Water for a robot's mop arrives at one hole in the belly and has to reach the cloth at four places.

Datum: robot centre on the floor, z up. The belly is flat ABS at z 10. The feed hole is 1.6 mm across, at x −76, y 63. Under the belly hangs a removable mop plate, its top at z 5.8 and its underside at z 4, with 4 mm holes at x ±20 and ±60, y 63. The cloth lies directly below. As the plate nears home, its snap hooks still let it stray 0.7 mm either way along x. Keep between y 59.8 and 76, because a bead and the plate's ribs occupy the rest.

A small pump feeds plain water at up to 0.1 bar. Owners pull the mop plate straight down and push it back daily, so nothing may catch. It must stay tight for the robot's life. We need 200,000 a year.

The belly can serve as one wall of the water way, so this piece is only an open channel, closed by welding its rim to the belly. ABS is chosen because it welds to the ABS above, and injection moulding gives channel and spouts in one shot with no slides.

The channel runs from the feed at x −76 to the last outlet at x 60. It is 3.2 mm wide and 1.7 mm deep, with a 1.4 mm rim on each side for the weld. A flat rim would have nothing to melt first, so an ultrasonic weld couldn't be relied on to be watertight. The rim therefore carries an energy director all the way round: a ridge 0.4 mm high and 0.8 mm wide at its foot, which melts away in the weld. The body is 3 mm high and ends at z 7, 1.2 mm above the mop plate.

Four spouts, 3.4 mm across, reach down to z 4.3 inside the plate's 4 mm holes. They deliver onto the cloth rather than onto the top of the plate, yet end above its underside. Their 1° taper is only mould draft: it takes 0.05 mm off each side and would leave 0.35 mm of room round a square tip. The plate can stray 0.7 mm as it meets them, so a square tip could land 0.35 mm onto the plate and catch. Each tip therefore has a 0.6 mm chamfer at 45°, which guides the plate on. It gives the tip's end 0.95 mm of room, 0.25 mm more than the plate can stray, to allow for errors of moulding and welding. It still leaves 0.45 mm of wall round the bore. The bores narrow from 1.34 mm at the channel's floor to 1.2 mm at the tip, so the core pins draw out upward.

The part in OpenSCAD (millimetres):

```openscad
// Manifold.

$fn = 96;

BELLY = 10;
MOP_Z = 4;
MANIFOLD_Y = 63;
MANIFOLD_FEED = -76;
DRIPS = [-60, -20, 20, 60];

TIP_Z = MOP_Z + 0.3;
TIP_CHAMFER = 0.6;
eps = 0.01;

// A round of diameter d at start, narrowing by the draft towards end.
// lead and tail carry the same slope on past start and end.
module taper(d, start, end, draft, lead = 0, tail = 0) {
    way = sign(end - start);
    a = start - way * lead;
    b = end + way * tail;
    ra = d / 2 + lead * tan(draft);
    rb = d / 2 - (abs(end - start) + tail) * tan(draft);
    translate([0, 0, min(a, b)])
        cylinder(h = abs(b - a), r1 = way > 0 ? ra : rb, r2 = way > 0 ? rb : ra);
}

module channel(grow, start, end, draft, lead = 0, tail = 0) {
    hull()
        for (x = [MANIFOLD_FEED, DRIPS[len(DRIPS) - 1]])
            translate([x, MANIFOLD_Y, 0])
                taper(2 * (1.6 + grow), start, end, draft, lead, tail);
}

module drips() {
    for (x = DRIPS)
        translate([x, MANIFOLD_Y, 0])
            children();
}

module spout(d, start, end, draft) {
    r = d / 2;
    tip = r - (start - end) * tan(draft);
    rotate_extrude()
        polygon([
            [0, end],
            [tip - TIP_CHAMFER, end],  // the tips guide the mop plate's holes on
            [tip + TIP_CHAMFER * tan(draft), end + TIP_CHAMFER],
            [r, start],
            [r, start + eps],
            [0, start + eps]
        ]);
}

// the energy director, which melts away in the weld
module energy_director() {
    difference() {
        channel(1.1, BELLY, BELLY + 0.4, 43, lead = eps);
        channel(0.3, BELLY, BELLY + 0.4, -43, lead = 2 * eps, tail = eps);
    }
}

module manifold() {
    difference() {
        union() {
            channel(1.4, BELLY, BELLY - 3, 1);
            drips() spout(3.4, BELLY - 3, TIP_Z, 1);
            energy_director();
        }
        channel(0, BELLY, BELLY - 1.7, 1, lead = eps);
        drips() taper(1.4, BELLY, MOP_Z, 1);
    }
}

manifold();
```
